- A soft cup behind and under the heel of a patient whose leg is being moved. It keeps the heel off the metal bow that carries the foot support.
- The bow is a U of 12.7 mm round tube with sides at 260 mm centres and corners of 70 mm centre-line radius. Datum: the middle of its back, on the tube's axis. The bow carries hook tape, to which fleece clings.
- A foot plate, 110 mm wide, tilts on an axis 25 mm ahead of the datum; its heel end swings at 55 mm radius inside the cup, and stays at least 20 mm ahead of the datum.
- At the shortest leg setting, the calf's padding ends 120 mm ahead of the datum. Two sloping struts of the calf's frame, 14 mm thick and 89 mm each side of the middle, then come to 111 mm ahead of the datum at 97 mm below it.
- Load: at most the foot's weight, 26 N.
- It touches skin for hours, comes off without tools between patients and is washed.
- 200 a year.

Skin contact and washing call for a soft textile that can be pulled off. I use polyester fleece on a woven back, 12 mm deep. The woven back does not stretch over a block, so the cup is cut flat and sewn, with one seam up each rear corner. These seams start 60 mm from the middle, so none lies under the heel.

The cup fits outside the bow. Its inner corners have a radius of 76.35 mm, which is the bow's 70 plus half the tube, so it hugs the metal without folds. The same radius runs round the bottom.

It hangs 90 mm below the tube's axis inside. The foot plate's heel end swings down to 55 mm, and at its rearmost point clears the rounded bottom by about 13 mm. A rim rises 8 mm above the axis, but covers only the tube's outer side.

The rim alone would leave the tube's top and inner side bare toward the heel. So a flap of 5 mm fleece, 40 mm long, is sewn to it, and goes over the tube and down its inner side to 16 mm below the axis. This fleece has pile on both faces: one clings to the hook tape, the other meets the heel. Round a bend the flap's free edge is about 24 mm shorter than the rim, so it is notched there, and the notches close on the tube.

The flap leaves a gap for the foot plate's joint, from 25 mm on one side of the middle to 80 mm on the other. On that other side stands the lever that clamps the plate's tilt. At the furthest tilt it passes only about 3 mm from the tube, too near for 5 mm of fleece. In the gap the plate stands between heel and bow as far as 55 mm from the middle, and the lever's hub from there to 74 mm; the 6 mm left bare are too narrow for a heel.

Forward it reaches 114 mm from the datum, 6 mm short of the calf's padding at the shortest setting. There the two struts press about 3 mm into its lower front edge. The soft edge gives that much, and nothing rubs, as the setting stays put while the leg is moved. Front and top stay open for the leg. Outside, the cup is about 297 mm wide and, with its flap, 113 mm deep.

CAD program (build123d, mm):

```python
"""Heel pad."""

from build123d import *

CRADLE = 130  # half the width between tube centres
INNER_D = 12.7
FOOT_BOW_X = 469
FOOT_BOW_R = 70
FLEECE = 12
HEEL_X, HEEL_DEPTH, HEEL_RIM = 355, 90, 8
FOOT_FLEECE, FLAP_DROP = 5, 16  # the flap over the bow, and how far it hangs below the tube's axis
FLAP_GAP = (-80, 25)  # across the middle, for the foot plate's joint; its lever is on the -y side


def heel_form(grow=0, front=0, rim=0):
    """The heel cup's inside, bottom up, with its origin at the back of the foot bow."""
    r = INNER_D / 2 + grow
    with BuildPart() as part:
        with Locations((r, 0, HEEL_DEPTH + grow)):
            Box(FOOT_BOW_X - HEEL_X + r + front, 2 * (CRADLE + r), HEEL_DEPTH + grow + HEEL_RIM + rim, align=(Align.MAX, Align.CENTER, Align.MAX))
        open_faces = [part.faces().sort_by(Axis.X)[0], part.faces().sort_by(Axis.Z)[0]]
        fillet([e for e in part.edges() if not any(e in f.edges() for f in open_faces)], FOOT_BOW_R + r)
    return part.part


def bow_band(outer, inner, top, bottom):
    """A band along the foot bow between two offsets from its tube's axis, bottom up like the cup."""
    with BuildPart() as part:
        for out, front, mode in ((outer, 0, Mode.ADD), (inner, 1, Mode.SUBTRACT)):
            with BuildSketch(Plane.XY.offset(top)) as sketch:
                with Locations((out, 0)):
                    Rectangle(FOOT_BOW_X - HEEL_X + out + front, 2 * (CRADLE + out), align=(Align.MAX, Align.CENTER))
                fillet(sketch.vertices().group_by(Axis.X)[-1], FOOT_BOW_R + out)
            extrude(amount=bottom - top, mode=mode)
    return part.part


def heel_flap():
    """From the rim over the tube and down its inner side; its notches are closed."""
    r = INNER_D / 2
    with BuildPart() as part:
        add(bow_band(r + FOOT_FLEECE, -r - FOOT_FLEECE, -r - FOOT_FLEECE, -r))
        add(bow_band(-r, -r - FOOT_FLEECE, -r, FLAP_DROP))
        with Locations((0, sum(FLAP_GAP) / 2, 0)):
            Box(FOOT_BOW_R, FLAP_GAP[1] - FLAP_GAP[0], 4 * FLAP_DROP, mode=Mode.SUBTRACT)
    return part.part


with BuildPart() as part:
    add(heel_form(FLEECE))
    add(heel_form(0, 1, 1), mode=Mode.SUBTRACT)
    add(heel_flap())

result = part.part
```
